At the end of each drone arm, two motors sit back to back, one facing up and one down. This part holds both on the arm's tube.

Datum: midway between the motors, x outward along the arm, z up, in mm.

- Tube: carbon with an outer ply of glass, 50 outside, 46 inside, ending at x −72. Its wires come out through a 42 mm opening.
- Motors: feet at z ±37.5, four M5 each at (±44, ±44).
- Two motor controllers: each spans x −172 to −14 and z ±28.5, flat against y ±31, M3 at x −78 and −150, z ±20.
- A cover in two halves: M3 at x −42, y ±14, z ±55; inside radius 77 round the motor axis up to z ±41, narrowing to 57 at z ±72, open toward the arm.

Each motor lifts up to 220 N and reacts 15 N m, the two torques opposed. Carbon must not touch bare metal. Rain and vibration; 80,000 a year.

Two motor faces, two controller faces and a tube socket in one piece suit a die casting, in A380 and painted.

Two decks, 4 mm thick in the middle and 3.1 mm at their sides, carry the motors on 14 mm bosses. A bulkhead at the tube's end and a post at the outer end join them, so both motors' lift reaches the tube. The sides stay open for the phase leads and for the die's two side slides.

The socket is cored, then bored to 50.3 mm, which leaves 0.15 mm all round for glue; with the tube's ply of glass, it insulates the carbon there. It grips 86 mm of tube. At full lift, 440 N × 158 mm gives 70 N m at its mouth. Rivets through a thick spine, top and bottom, back up the glue. The tube's cut end is bare carbon, and would sit on the metal of a shoulder bored at x −72. The shoulder is therefore bored 0.2 mm deeper, and the tube's designer is asked for a cured coat of epoxy as thick on that end. The carbon is bare in the rivet holes too. The rivets are set wet in sealant, which lines the holes and keeps rain out; they are stainless, which carbon hardly corrodes where a swelling rivet squeezes the sealant thin.

Posts out to y ±31 seat the controllers. Motor, controller and cover holes are drilled and tapped in a jig.

CAD program (build123d, mm):

```python
"""Motor mount."""

import math
from collections import namedtuple
from functools import cache
from build123d import *

PITCH = {3: 0.5, 4: 0.7, 5: 0.8, 6: 1.0, 8: 1.25, 12: 1.75}  # ISO 261, coarse
RIVET_HOLE = 4.9
RIVET_GRIP = 7
DRAFT = 1.5
TUBE_BORE = 46
TUBE_SEAT = 50.3
WIRE_BORE = 42
DECK_IN, DECK_OUT, MOTOR_FOOT, MOTOR_BOLT = 29, 33, 37.5, 44
SOCKET_X, MOUTH_X, TUBE_END_X, MOUNT_RIVET_X = -158, -66, -72, -115
END_COAT = 0.2  # cured epoxy between the tube's cut end and the socket's shoulder
POD_SCREW, TAB_HALF = (-42, 55), 14
LID_Z = 31
ESC_SCREWS = [(x, y) for x in (-78, -150) for y in (-20, 20)]
Bore = namedtuple("Bore", "at along d depth kind lead pitch", defaults=("plain", 0, None))  # kind: plain, ream, tap, or nut (tapped through)
UP, DOWN, SIDES = (0, 0, 1), (0, 0, -1), (1, -1)
FLIP = Rot(180, 0, 0)
CUT = Mode.SUBTRACT
FOOTED = (Align.CENTER, Align.CENTER, Align.MIN)


def tan(degrees):
    return math.tan(math.radians(degrees))


def point(frame, *xyz):
    return (frame * Pos(*xyz)).position


def way(frame, *xyz):
    return point(frame, *xyz) - frame.position


def facing(at, normal, x_dir=None):
    return Plane(at, x_dir=x_dir, z_dir=normal).location


def level(z, down=False):
    """A sketch plane at height z; one that looks down is turned about x."""
    return Pos(0, 0, z) * FLIP if down else Pos(0, 0, z)


def across(y):
    """A sketch plane (x, z) at y that looks toward -y."""
    return Plane.XZ.offset(-y).location


def rect(x0, x1, y0, y1):
    return [(x0, y0), (x1, y0), (x1, y1), (x0, y1)]


def anticlockwise(points):
    return points if sum(a[0] * b[1] - b[0] * a[1] for a, b in zip(points, points[1:] + points[:1])) > 0 else points[::-1]


def outline(points, r=0):
    with BuildSketch() as sketch:
        Polygon(*anticlockwise(points), align=None)
        if r:
            fillet(sketch.vertices(), r)
    return sketch.face()


def pad(face, height, at=Pos(), taper=0, both=False, mode=Mode.ADD):
    """An extrusion that narrows away from its sketch plane by the draft."""
    with BuildPart() as solid:
        extrude(face, height)
        if taper:
            draft(solid.faces().filter_by(Plane.XY, reverse=True), Plane.XY, taper)
        if both:
            mirror(about=Plane.XY)
    add(at * solid.part, mode=mode)


def posts(spots, d, height, at=Pos(), draft=0, mode=Mode.ADD):
    """Round bosses, or the holes of core pins, of diameter d at the sketch plane."""
    with Locations(*[at * Pos(*spot) for spot in spots]):
        if draft:
            Cone(d / 2, d / 2 - height * tan(draft), height, align=FOOTED, mode=mode)
        else:
            Cylinder(d / 2, height, align=FOOTED, mode=mode)


def turned(profile, at=Pos(), mode=Mode.ADD):
    """A profile of (radius, z) revolved about z."""
    revolve(at * Plane.XZ.location * outline(profile), Axis(at.position, way(at, *UP)), mode=mode)


def tap_drill(bore):
    """Diameter and depth of the drill that goes before the tap."""
    return round(bore.d - PITCH[bore.d], 1), bore.depth + 2 * PITCH[bore.d]


def drill(bores):
    """Drilled, reamed and tapped holes; threads are plain, at the major diameter."""
    tools = []
    for bore in bores:
        r = bore.d / 2
        steps = [(r + bore.lead, 0), (r, bore.lead)] if bore.lead else [(r, 0)]
        steps.append((r, bore.depth))
        if bore.kind == "tap":
            core, deep = tap_drill(bore)
            steps += [(core / 2, bore.depth), (core / 2, deep)]
        with BuildPart() as tool:
            turned([(0, 0), *steps, (0, steps[-1][1])], facing(bore.at, bore.along))
        tools.append(tool.part)
    add(tools, mode=CUT)


def hanging(spots, d, top, bottom, draft=DRAFT, mode=Mode.ADD):
    """Bosses, or cored holes, that narrow downward."""
    posts([(x, -y) for x, y in spots], d, top - bottom, level(top, down=True), draft, mode)


ALONG_X = Plane.YZ.location
MOTOR_BOLTS = [(x * MOTOR_BOLT, y * MOTOR_BOLT) for x in SIDES for y in SIDES]
SPINE_TOP = TUBE_BORE / 2 + RIVET_GRIP
MOUNT_BORES = [*[Bore((x, y, side * MOTOR_FOOT), (0, 0, -side), 5, 8, "nut") for x, y in MOTOR_BOLTS for side in SIDES],
               *[Bore((x, side * LID_Z, z), (0, -side, 0), 3, 8, "tap") for x, z in ESC_SCREWS for side in SIDES],
               *[Bore((POD_SCREW[0], side * (TAB_HALF + 0.2), z * POD_SCREW[1]), (0, -side, 0), 3, 10, "tap") for z in SIDES for side in SIDES],
               Bore((MOUNT_RIVET_X, 0, SPINE_TOP), DOWN, RIVET_HOLE, 2 * SPINE_TOP)]  # for stainless rivets, set wet in sealant


def mount_gap(side):
    """The room between the mount's decks on one side; it widens outward."""
    high = DECK_IN + 100 * tan(1)
    with BuildPart() as gap:
        pad(outline([(0, -DECK_IN), (side * 100, -high), (side * 100, high), (0, DECK_IN)]), 320, Plane.YZ.offset(-210).location)
    return gap.part


def mount_core():
    with BuildPart() as core:
        turned([(0, -210), (24.6, -210), (24.6, SOCKET_X), (23.5, TUBE_END_X - 0.6), (20.5, TUBE_END_X - 0.6), (20.2, MOUTH_X + 1), (0, MOUTH_X + 1)], ALONG_X)
    return core.part


@cache
def mount_casting():
    half = [(52, 52), (33, 52), (26, 29), (-22, 29), (-33, 52), (-52, 52), (-54, 34), (-73, 29)]
    with BuildPart() as deck:
        plan = outline(half + [(x, -y) for x, y in reversed(half)], 6)
        pad(plan, 2.2, level(DECK_IN - 1))
        pad(plan, DECK_OUT - DECK_IN - 1.2, level(DECK_IN + 1.2), 3)
        posts(MOTOR_BOLTS, 14, MOTOR_FOOT - DECK_OUT, level(DECK_OUT), 3)
        hanging([(0, 0)], 40, DECK_OUT, DECK_IN - 2, 3, CUT)
        foot = TAB_HALF + (POD_SCREW[1] - DECK_OUT) * tan(1)
        pad(outline(rect(POD_SCREW[0] - 3.8, POD_SCREW[0] + 3.8, -foot, foot), 1), POD_SCREW[1] + 5 - DECK_OUT, level(DECK_OUT), 1)
        add([mount_gap(side) for side in SIDES], mode=CUT)
    with BuildPart() as mount:
        add([deck.part, FLIP * deck.part])
        turned([(0, SOCKET_X - 1), (28.5, SOCKET_X), (28.5, MOUTH_X - 3), (0, MOUTH_X - 3)], ALONG_X)
        pad(outline(rect(MOUTH_X - 5.5, MOUTH_X, -31, 31)), 29, across(0), 1, both=True)  # bulkhead
        pad(outline(rect(45, 50, -31, 31)), 22, across(0), 1, both=True)  # end post
        pad(outline(rect(SOCKET_X + 4, MOUTH_X - 3, -6, 6)), SPINE_TOP, taper=1, both=True)  # seats of the rivets
        for turn in (Pos(), FLIP):
            posts(ESC_SCREWS, 7.6, LID_Z, turn * across(0), 1)
        add(mount_core(), mode=CUT)
    return mount.part


with BuildPart() as mount:
    add(mount_casting())
    turned([(0, SOCKET_X - 2), (TUBE_SEAT / 2 + 2.4, SOCKET_X - 2), (TUBE_SEAT / 2, SOCKET_X + 0.4), (TUBE_SEAT / 2, TUBE_END_X + END_COAT), (WIRE_BORE / 2, TUBE_END_X + END_COAT),
            (WIRE_BORE / 2, MOUTH_X + 1), (0, MOUTH_X + 1)], ALONG_X, CUT)
    drill(MOUNT_BORES)

result = mount.part
```
